- Closes the underside of a robot arm's hollow foot, so that hose water and coolant on the bench can't reach the cables.
- Seat: a recess 175.6 mm across and 4.5 mm deep, measured from the bench face.
- Seal: an O-ring, 150 mm inside with 2 mm cord, lies in a step 1.5 mm deeper than the recess floor. This part must press it.
- Six M4 threads in the recess floor on a 164 mm circle, first at 15°, then every 60°.
- Nothing may touch the bench, or the foot would rock.
- Load: only the O-ring's push and water jets.
- 300 a year; it comes off for cable work.

A flat disc is enough, because the O-ring already has its step in the neighbour. Laser cutting 5052 sheet needs no tool, and the alloy stands coolant.

The disc is 175 mm across, which leaves 0.3 mm all round in the recess. At 4 mm thick it sits 0.5 mm clear of the bench. Its plain upper face closes the 1.5 mm step and squeezes the 2 mm cord by 25%.

Six countersunk M4 heads lie 0.2 mm under the lower face. Their cones are about 2.4 mm deep and leave 1.6 mm of sheet beneath each head. A 2 mm sheet couldn't hold those cones.

The part in FreeCAD (millimetres):

```python
"""Foot plate. z = 0 is its lower face, 0.5 mm above the bench face; +z runs up into the foot."""

import math
import FreeCAD as App
import Part
from FreeCAD import Vector

CLEAR = {2.5: 2.9, 3: 3.4, 4: 4.5, 5: 5.5, 6: 6.6, 8: 9, 10: 11}
CONE_HEAD = 2.24  # ISO 10642 head, in thread diameters
HEAD_SINK = 0.2
PLATE_D = 175
PLATE_T = 4
PLATE_CIRCLE = 164
PLATE_SCREW = (6, 4, 12)


def sin(angle):
    return math.sin(math.radians(angle))


def cos(angle):
    return math.cos(math.radians(angle))


OVER = App.Rotation(Vector(1, 0, 0), 180)


def angles(count, first):
    return [first + k * 360 / count for k in range(count)]


def circle_of(diameter, turns, z=0):
    return [Vector(diameter / 2 * cos(a), diameter / 2 * sin(a), z) for a in turns]


def countersunk(m, sink, depth):
    """A clearance hole whose ISO 10642 head lies sink below z = 0."""
    top, r = CONE_HEAD * m / 2 + sink, CLEAR[m] / 2
    shank = Part.makeCylinder(r, depth + r - top, Vector(0, 0, -depth))
    head = Part.makeCone(r, top + 0.3, top + 0.3 - r, Vector(0, 0, r - top))
    return shank.fuse(head)


def plate_angles():
    return angles(PLATE_SCREW[0], 15)


plate = Part.makeCylinder(PLATE_D / 2, PLATE_T)
for at in circle_of(PLATE_CIRCLE, plate_angles()):
    hole = countersunk(PLATE_SCREW[1], HEAD_SINK, PLATE_T)
    hole.Placement = App.Placement(at, OVER)
    plate = plate.cut(hole)

result = plate.removeSplitter()
Part.show(result)
```
